A delivery robot of up to 65 kg may touch people and furniture at 0.3 m/s while it brakes. We need a soft pad on its leading skirt that gives at least 14 mm along the direction of travel, and gives as much when something is met 180 mm to one side.

Datum: floor and body axis, y in the direction of travel. The skirt is round about that axis, with a radius of 244 to 245 mm at this height. The pad must leave free a switch recess that reaches up to z = 143 on the middle line, and sonar holes that reach down to z = 174 at x = 0 and ±110. The robot turns on its axis, and nothing may pass a radius of 300 mm. Trolleys scrape along it daily, and it gets wiped with cleaner. Yearly need: 3,000.

Foam squeezes to roughly 40% of its thickness before it turns hard, so 14 mm of give asks for about 24 mm; I expect 14.4 mm, only just enough, to be tested. Self-skinning foam, risen in a shut mould, gets a closed skin in the same step, which stands scraping and wiping better than cut foam.

The outer face is the skirt's own curve, moved 24 mm forward. The pad is therefore 24 mm thick along the travel everywhere, at its ends as in the middle. It reaches a radius of 269 mm in the middle and less toward the ends, inside the turning limit.

It is about 390 mm long. Its height is about 27 mm at the ends and 24 in the middle, because the sides have 1 degree of draft; centred at z = 158, it stays clear of switch and sonars. The back follows the skirt closely, to be stuck on. The front edges are rounded to 4 mm, so that nothing catches them.

The part in build123d (millimetres):

```python
"""Bumper pad. Skinned foam, as thick along the travel at its ends as in its middle."""

from functools import cache
from math import radians, tan
from build123d import *

UP = (0, 0, 1)
DRAFT = 1
SKIN = [(214, 10), (234, 60), (241, 100), (244, 140), (245, 180), (243, 229), (238, 261), (230, 305), (222, 360),
        (215, 440), (211, 520), (209, 636), (208.5, 760), (207, 880), (205, 990)]  # radius, height
RING_Z = 229
FOAM_Z, FOAM_W, FOAM_H, FOAM_T = 158, 390, 28, 24


def peg(at, way, d, length, draft=0.0):
    """A cylinder from a point along a direction; with draft it widens on the way."""
    plane = Plane(at, z_dir=way)
    if draft:
        return Solid.make_cone(d / 2, d / 2 + length * tan(radians(draft)), length, plane)
    return Solid.make_cylinder(d / 2, length, plane)


def facing(y):
    """The sketch plane at y, with x to the right and z up; its normal points to -y."""
    return Plane.XZ.offset(-y)


@cache
def skin(inset=0.0, seam=90):
    """The round body from floor to top. The seam of its face is turned away from the piece."""
    with BuildPart() as body:
        with BuildSketch(Plane.XZ.rotated((0, 0, seam))):
            with BuildLine():
                side = Spline([(r - inset, z) for r, z in SKIN])
                Polyline(side @ 1, (0, SKIN[-1][1]), (0, SKIN[0][1]), side @ 0)
            make_face()
        revolve(axis=Axis.Z)
    return body.part


with BuildPart() as pad:
    with BuildSketch(facing(130)):
        with Locations((0, FOAM_Z)):
            RectangleRounded(FOAM_W, FOAM_H, 10)
    extrude(amount=-150, taper=DRAFT)
    add(peg((0, FOAM_T, 0), UP, 2 * max(SKIN)[0], RING_Z), mode=Mode.INTERSECT)
    fillet(pad.faces().sort_by(Axis.Y)[-1].edges(), 4)
    add(skin(0, -90), mode=Mode.SUBTRACT)

result = pad.part
```
